Wires run along the axis of a robot joint, through a hollow motor shaft that spins at 3,600 rpm. A tube must keep them off that shaft and turn with the slow output, whose angle it passes to an encoder at the rear.

Positions from the tube's front seat:
- 0 to 6: bore of the output flange, 11.97 mm. The tube is held here, and the flange's own opening is 10 mm.
- 6.6 to 86: motor shaft, bore 13 mm.
- 86.8 to 90.8: ball bearing 6701, bore 12 mm, in a hub on the spinning shaft's end. It must slide on from the rear.
- 94 to 95.6: circuit board with a 14 mm hole.
- 101.5: seat of the encoder's nut, M12 × 0.5, whose thread ends 3.3 mm before it.

Finished harnesses with lugs and plugs are pulled through and need the full 10 mm. Yearly need: 900.

Between a 10 mm way for the plugs and a 12 mm bearing there is only 1 mm of wall, over a length of 101.5 mm. Stainless 304 is stiff enough for that and needs no coating, which would upset the fits. The tube is turned and then ground.

One outside diameter, 11.99 mm, does three jobs. It presses into the flange with 0.02 mm, clears the spinning shaft by 0.5 mm all round, and slides in the bearing. The bearing then holds the rear end in line while the length stays free.

The rear 3.9 mm takes the M12 × 0.5 thread. Its fine pitch leaves about 0.7 mm of wall at the root. The end face is the nut's seat, so the tube's length places the encoder ring.

The bore's edges are broken by 0.2 mm at both ends, because wires are drawn over them. A 0.5 mm chamfer in front starts the press fit.

CAD program (CadQuery, mm):

```python
"""Large wire tube. z = 0 is the joint's output seam and z runs to the rear; the tube's front seat lies at z = -7."""

import cadquery as cq

LEAD = 0.5  # lead-in chamfer
BREAK = 0.3
TUBE_D = 12
TUBE_BORE = 10
TUBE_FOOT = -7
TUBE_GROUND = TUBE_D - 0.01  # g5
POST_H = 6
TUBE_TOP = 5.9
BOARD_T = 1.6

gear_end, stack, brake_l = 31, 16, 14
stack_z = gear_end + 7.5
stack_end = stack_z + stack
case_end = stack_end + 7
brake_z = case_end + 5.5
brake_end = brake_z + brake_l
board_z = brake_end + POST_H
board_top = board_z + BOARD_T

r, top = TUBE_GROUND / 2, board_top + TUBE_TOP

inner = cq.selectors.RadiusNthSelector(0)
outer = cq.selectors.RadiusNthSelector(-1)

result = (
    cq.Workplane("XY", origin=(0, 0, TUBE_FOOT))
    .circle(r)
    .circle(TUBE_BORE / 2)
    .extrude(top - TUBE_FOOT)
    .edges("%CIRCLE")
    .edges(inner)
    .chamfer(0.2)
    .faces("<Z")
    .edges(outer)
    .chamfer(LEAD)
    .faces(">Z")
    .edges(outer)
    .chamfer(BREAK)
)
```
